Under a hand pump's piston, a flat part must carry a floating O-ring during the upstroke and let air pass behind it. From the common axis, the barrel's bore is 35 mm, the fitted ring spans 28 to 35 mm diameter, and the piston's land, a plastic wall about 20.6 to 24.9 mm in diameter, and its hub, about 6.4 to 13.9 mm, stand on the part, which is clamped on a 6 mm stud by a nut 10 mm across flats. At the bottom of each stroke it lands on a rubber ring of 22.5 mm bore with up to 600 N; it must never scrape the barrel, and 100,000 a year are needed.

A plain disc does this, so I blank and pierce it from 1.5 mm DC01 steel in one compound die, tumble off the burrs and zinc plate it.

- **Outside 33.6 mm.** That clears the barrel by 0.7 mm a side, yet reaches 1 mm beyond the centre of the O-ring's cord, so the ring can't slip off its edge.
- **Vents.** Eight 4 mm holes sit at 12.5 mm radius, at the land's edge. The outer half of each opens into the gap behind the ring, about 50 mm² in all.
- **Strength.** At worst all 600 N of the landing bears outside the land, about 2.5 mm from its edge. The steel left between the holes is 46 mm long there, so bending gives 600 × 2.5 / (46 × 1.5² / 6) = 87 MPa, below yield.
- **Bore 6.4 mm** passes the stud freely.

CAD program (FreeCAD, mm):

```python
"""Piston washer."""

import math

import FreeCAD as App
import Part
from FreeCAD import Vector

WASHER_D, WASHER_T, WASHER_BORE, WASHER_VENT_D, WASHER_VENT_R, WASHER_VENTS = 33.6, 1.5, 6.4, 4, 12.5, 8

disc = Part.makeCylinder(WASHER_D / 2, WASHER_T)
holes = [Part.makeCylinder(WASHER_BORE / 2, WASHER_T + 2, Vector(0, 0, -1))]
for i in range(WASHER_VENTS):
    angle = 2 * math.pi * i / WASHER_VENTS
    position = Vector(WASHER_VENT_R * math.cos(angle), WASHER_VENT_R * math.sin(angle), -1)
    holes.append(Part.makeCylinder(WASHER_VENT_D / 2, WASHER_T + 2, position))

washer = disc.cut(holes)

result = washer
Part.show(result)
```
